This block closes the right end of a row of control terminals and fixes the row to a steel beam. Measure x from the row's end face, y rearward from its front, z up from its foot, in mm.

Two 4 mm rods carry the row; they stick out 2.7 at y 7 and 37, z 12.5. Contact pressure lifts the row, and about 45 N of that reaches this end through the rods. The beam's front face is at y 44. It has an M3 thread at x 9.2, z 29, and an M4 thread at x 12.7, z 51. The row's screw block begins at z 24.5; its lowest 10 mm should be covered at the end too.

Nuts on the beam's side limit the width to x 16.2 up to z 31.5, where that side ends; above that the cradle's side is at x 20.7. Screws must go in from the front. Indoor use at 220 V; 3,000 a year.

Two rods have to be held and their 45 N led into the beam, with screws driven from the front. I mould the block in flame-retardant PA6-GF30, with the main pull along y and one slide for the end face.

The slide forms two 4.1 mm seats, 3 deep, for the rod ends, and two shallow pockets that thin the wall. The lower body is 15.7 wide, inside the nuts, and reaches up to z 35.5, so it covers the foot of the screw block. Above the nuts a 4 mm flange widens to x 20.2 and rises to z 63; it takes the M4 screw.

The beam is 44 mm behind the front, so a screw from the front face would be very long. An 8.5 mm bore therefore runs in 18 deep to a 3 mm web, where the head of an M3 x 30 sits; its tip passes the beam's face by 4. The bore continues from the rear, which avoids a thick lump. Further pockets from the front hollow the rest. The floor of the round one, at x 9.2, z 19, is closed: the beam has no thread behind it, so a 3.4 mm hole there would take no screw.

CAD program (build123d, mm):

```python
"""Right terminal end, in the breaker's coordinates: the brief's datum lies at x 135.8, y 62, z 395.5."""

from build123d import *

CUT = Mode.SUBTRACT


def span(middle, size):
    return (middle - size / 2, middle + size / 2)


def wide(size):
    return span(0, size)


def grown(ends, by):
    return (ends[0] - by, ends[1] + by)


def grid(us, vs):
    return [(u, v) for u in us for v in vs]


DRAFT = 0.5
WAYS, WAY_PITCH = 28, 9.7
ROW_END = WAYS * WAY_PITCH / 2
ROW_Y = (62, 106)
HOUSING_Z = (395.5, 420)
ROW_RODS = grid((69, 99), (408,))
END_SCREW, END_HOLES = (148.5, 446.5), grid((145,), (424.5, 414.5))
END_FLANGE, END_SEAT = 4, ROW_Y[0] + 18


def oblong(u, v, r=0):
    with BuildSketch() as s:
        with Locations((sum(u) / 2, sum(v) / 2)):
            RectangleRounded(u[1] - u[0], v[1] - v[0], r) if r else Rectangle(u[1] - u[0], v[1] - v[0])
    return s.sketch


def discs(places, d):
    with BuildSketch() as s:
        with Locations(*places):
            Circle(d / 2)
    return s.sketch


def outline(*corners):
    """A polygon; a third number rounds that corner."""
    with BuildSketch() as s:
        Polygon(*[c[:2] for c in corners], align=None)
        for u, v, r in (c for c in corners if len(c) > 2):
            fillet(s.vertices().sort_by_distance((u, v, 0))[0], r)
    return s.sketch


def prism(axis, sketch, ends, mode=Mode.ADD, draft=0):
    """Extrudes a sketch in (y, z), (x, z) or (x, y) along the third axis; draft narrows it toward the second end."""
    way = Vector(*(float(axis == a) for a in "xyz"))
    plane = {"x": Plane.YZ, "y": Plane.XZ, "z": Plane.XY}[axis]
    run = way * (ends[1] - ends[0])
    faces = [f if f.normal_at().dot(run) > 0 else -f for f in (Pos(way * ends[0]) * (plane * sketch)).faces()]
    extrude(faces, amount=run.length, taper=draft, mode=mode)


def cored(axis, sketch, ends, draft, r=0.5):
    """A moulded pocket, whose floor at the second end is blended into its walls."""
    with BuildPart(mode=Mode.PRIVATE) as core:
        prism(axis, sketch, ends, draft=draft)
        fillet(core.edges().group_by({"x": Axis.X, "y": Axis.Y, "z": Axis.Z}[axis])[-(ends[1] > ends[0])], r)
    add(core.part, mode=CUT)


def drill(axis, places, d, ends=wide(1000)):
    prism(axis, discs(places, d), ends, CUT)


front, rear = ROW_Y
low = HOUSING_Z[0]
with BuildPart() as p:
    prism("y", outline((ROW_END, low), (151.5, low, 3), (151.5, 431, 3), (ROW_END, 431)), (rear, front), draft=DRAFT)
    prism("y", outline((ROW_END, 427), (151.5, 427), (156, 436), (156, 458.5, 4), (ROW_END, 458.5)), (rear, rear - END_FLANGE), draft=DRAFT)
    cored("y", discs(END_HOLES[:1], 8.5), (front, END_SEAT), DRAFT)
    cored("y", discs(END_HOLES[:1], 8.5), (rear, END_SEAT + 3), DRAFT)
    cored("y", discs(END_HOLES[1:], 8.5) + oblong((140, 149.7), (399, 408.8), 1), (front, rear - END_FLANGE), DRAFT)
    drill("y", END_HOLES[:1], 3.4)  # the beam has a thread only behind the upper one
    drill("y", [END_SCREW], 4.5)
    for z, depth in (((411.5, 429), 3), ((low + 2.2, 404.5), 2.2)):
        cored("x", oblong(grown(ROW_Y, -2), z, 1), (ROW_END, ROW_END + depth), 1)
    drill("x", ROW_RODS, 4.1, (ROW_END, ROW_END + 3))

result = p.part
```
